Solder wire is soft, and this wheel has to push it down a long tube without slipping or flattening it. It sits on a motor shaft of 5 mm with a 0.5 mm flat, 24 mm long. The wire's centre line runs 19.5 mm from the motor's face and, for 0.8 mm wire, 8.26 mm from the shaft's axis. Wire of 0.4 and 1.2 mm must work too. A plain ball-bearing roller, 10 mm across and 4 mm wide, presses the wire on with about 20 N. Up to 11 mm from the motor's face the shaft stands in an 18 mm hole. The wire moves at 50 mm/s, with flux dust about. Quantity: 300 a year.

Fine teeth grip solder at many small points, where a few coarse ones would cut it. The wheel has 52 teeth of module 0.3, a 0.94 mm pitch at the pitch circle, on 16.2 mm diameter.

A vee of 120 degrees, 0.3 mm deep, centres the wire. It is shallow on purpose: 0.4 mm wire still stands 0.13 mm proud and 1.2 mm wire 0.99 mm, so with wire in, the roller presses the wire and never the teeth. The vee ends above the tooth roots, so the teeth bite at its bottom too.

The rim is 5 mm wide, a little more than the roller. A 12 mm hub, 8 mm long, reaches into the 18 mm hole. Its M3 set screw sits 13 mm from the motor's face, just clear of that hole, and bears on the flat.

The wheel is turned from C45 with its vee, then hobbed, tapped, hardened against wear and blackened.

The model, in build123d:

```python
"""Feed wheel. Wire of 0.4 to 1.2 stands proud of the shallow vee, so that the roller presses it, and only it, onto the fine teeth.

The origin lies on the shaft's axis in the middle of the rim, 19.5 from the motor's face; z points away from the motor.
"""

import math
from build123d import *

def pm(half, middle=0):
    """The two places that lie half to each side of a middle."""
    return (middle - half, middle + half)


def polar(radius, angle):
    return (radius * math.cos(math.radians(angle)), radius * math.sin(math.radians(angle)))


SMALL_SHAFT = 5
WHEEL_TEETH = 52
WHEEL_MODULE = 0.3
WHEEL_W = 5
WHEEL_HUB = (12, 8)
WHEEL_R, VEE_ANGLE, VEE_DEPTH = WHEEL_MODULE * (WHEEL_TEETH + 2) / 2, 120, 0.3
WHEEL_SCREW_Z = -(WHEEL_W + WHEEL_HUB[1]) / 2
CUT = Mode.SUBTRACT
ABOVE, BELOW = (Align.CENTER, Align.CENTER, Align.MIN), (Align.CENTER, Align.CENTER, Align.MAX)


def direction(way):
    return Vector([int(way[0] + "1") * (axis == way[1]) for axis in "xyz"])


def on(way, level, points=((0, 0),)):
    """Spots on a face that looks along way ("+z", "-y", ...); points give the two other coordinates."""
    k = "xyz".index(way[1])
    across = (0, 1, 0) if k == 0 else (1, 0, 0)
    return [Plane((*p[:k], level, *p[k:]), across, direction(way)).location for p in points]


def boss(spots, d, height):
    with Locations(spots):
        Cylinder(d / 2, height, align=ABOVE)


def holes(spots, d, depth, lead=0):
    with Locations(spots):
        Cylinder(d / 2, depth, align=BELOW, mode=CUT)
        if lead:
            Cone(d / 2, d / 2 + lead, lead, align=BELOW, mode=CUT)


def tap_through(spots, m, wall):
    holes(spots, m, wall)


pitch_r = WHEEL_MODULE * WHEEL_TEETH / 2
root_r = pitch_r - 1.25 * WHEEL_MODULE
flank = [(root_r - 0.05, 1.22 * WHEEL_MODULE), (pitch_r, math.pi * WHEEL_MODULE / 4), (WHEEL_R, 0.39 * WHEEL_MODULE)]
with BuildSketch() as tooth:
    with BuildLine():
        left, right = ThreePointArc(flank), ThreePointArc([(r, -w) for r, w in flank])
        Line(left @ 0, right @ 0)
        Line(left @ 1, right @ 1)
    make_face()
with BuildPart() as wheel:
    with BuildSketch():
        Circle(root_r)
        with PolarLocations(0, WHEEL_TEETH):
            add(tooth.sketch)
    extrude(amount=WHEEL_W / 2, both=True)
    with BuildSketch(Plane.XZ):
        with Locations((WHEEL_R - VEE_DEPTH, 0)):
            Polygon((0, 0), *(polar(2, angle) for angle in pm(VEE_ANGLE / 2)), align=None)
    revolve(axis=Axis.Z, mode=CUT)
    boss(on("-z", -WHEEL_W / 2), *WHEEL_HUB)
    Hole(SMALL_SHAFT / 2)
    tap_through(on("+x", WHEEL_HUB[0] / 2, [(0, WHEEL_SCREW_Z)]), 3, WHEEL_HUB[0] / 2)

result = wheel.part
```
